Eight of these a year pass a track's motion on to the belt of a robot's swinging flipper, at up to 50 Nm, among dust and small stones. Measured outward from its mounting face, which is the end of a 92 mm neck with a 66.4 mm pocket 4 mm deep and four M5 threads on 77 mm, the flipper's plates lie at -1 and 41 mm, and a bush flange of 104 mm diameter round the neck reaches to 1 mm. A fixed axle with a clip 46.3 mm across ends at 1 mm on the same axis, a flipper hub 64 mm across turns inside from 33 mm outward, and the T10 belt is 40 mm wide with a pitch radius of 79.6 mm.

The belt sets 50 teeth, and the plates leave 42 mm. I make the pulley 40 mm wide, which keeps 1 mm free on each side.

The flipper's hub needs the middle, so the pulley is a cup: a 6 mm floor takes the screws, and the rest is hollow inside a rim 3.9 mm thick at the tooth gaps. Ten ribs, 2.5 mm thick, tie rim to floor. At 50 Nm each of the four screws carries 50 / 0.0385 / 4 = 325 N across the floor.

A 66 mm pilot enters the neck's pocket by 3.6 mm and centres the pulley. Round it, a recess 1.4 mm deep and 106 mm across clears the bush's flange by 0.4 mm. The 54 mm bore passes the axle's clip. Ten 14 mm holes between the ribs take out weight. Printing in PA12 powder gives teeth, ribs and pilot together.

The part in FreeCAD (millimetres):

```python
"""Flipper pulley. Its pilot enters the main pulley's neck; the recess round it takes the neck bush's flange."""

import math
import FreeCAD as App
import Part
from FreeCAD import Vector

PRINT_GAP = 0.4  # along the axis: from the pilot's end to the pocket's floor, and from the recess to the bush's flange
BELT_PITCH = 10
PITCH_RISE = 0.93
TOOTH_H = 2.5
HUB_TEETH = 50
HUB_R = HUB_TEETH * BELT_PITCH / math.tau - PITCH_RISE
NECK_Z = 220
NECK_D = 92
NECK_PCD = 77
OUTER_BEARING_Z = 204
CUPS = {"6908": (66, 56), "6809": (61, 55)}
FLIPPER_Z = 219
FLIPPER_BELT_W = 40
NECK_FLANGE = (104, 2)
CLEARANCE = {2: 2.4, 2.5: 2.9, 3: 3.4, 4: 4.5, 5: 5.5, 6: 6.6, 8: 9}
Z = Vector(0, 0, 1)


def polar(r, angle):
    return Vector(r * math.cos(math.radians(angle)), r * math.sin(math.radians(angle)), 0)


def circle_of(count, pcd, start=0):
    return [polar(pcd / 2, start + 360 * k / count) for k in range(count)]


def t10_wheel(teeth):
    """The face of a T10 pulley."""
    r = teeth * BELT_PITCH / math.tau - PITCH_RISE
    groove = [(r, -3), (r - TOOTH_H - 0.1, -1.9), (r - TOOTH_H - 0.1, 1.9), (r, 3)]
    corners = [[polar(q, 360 * k / teeth + math.degrees(t / q)) for q, t in groove] for k in range(teeth)]
    edges = []
    for k, (these, following) in enumerate(zip(corners, corners[1:] + corners[:1])):
        edges += Part.makePolygon(these).Edges
        edges.append(Part.Arc(these[-1], polar(r, 360 * (k + 0.5) / teeth), following[0]).toShape())
    return Part.Face(Part.Wire(edges))


def drilled(d, points, depth):
    return [Part.makeCylinder(d / 2, depth, point, Z) for point in points]


def clear(m, points, depth):
    return drilled(CLEARANCE[m], points, depth)


pulley = t10_wheel(HUB_TEETH).extrude(Vector(0, 0, FLIPPER_BELT_W))
pulley = pulley.cut(Part.makeCylinder(HUB_R - TOOTH_H - 4, FLIPPER_BELT_W, Vector(0, 0, 6)))

rib = Part.makeBox(26, 2.5, FLIPPER_BELT_W - 6, Vector(60 - 26 / 2, -2.5 / 2, 0))
ribs = [rib.rotated(Vector(0, 0, 0), Z, 36 * k) for k in range(10)]

# The pilot, with its free corner chamfered
edge = 0.5
pilot_r = CUPS["6908"][0] / 2
pilot_z = OUTER_BEARING_Z + 12 + PRINT_GAP - NECK_Z
pilot = [
    Part.makeCone(pilot_r - edge, pilot_r, edge, Vector(0, 0, pilot_z)),
    Part.makeCylinder(pilot_r, 1 - pilot_z - edge, Vector(0, 0, pilot_z + edge)),
]
pulley = pulley.multiFuse(ribs + pilot).removeSplitter()

# The recess for the neck bush's flange
recess_h = FLIPPER_Z + NECK_FLANGE[1] + PRINT_GAP - NECK_Z
recess = Part.makeCylinder(NECK_FLANGE[0] / 2 + 1, recess_h).cut(Part.makeCylinder(NECK_D / 2, recess_h))
pulley = pulley.cut(recess)

holes = drilled(54, [Vector(0, 0, -4)], 10)
holes += clear(5, circle_of(4, NECK_PCD), 6)
holes += drilled(14, circle_of(10, 124, 18), 6)
pulley = pulley.cut(holes).removeSplitter()

result = pulley
Part.show(result)
```
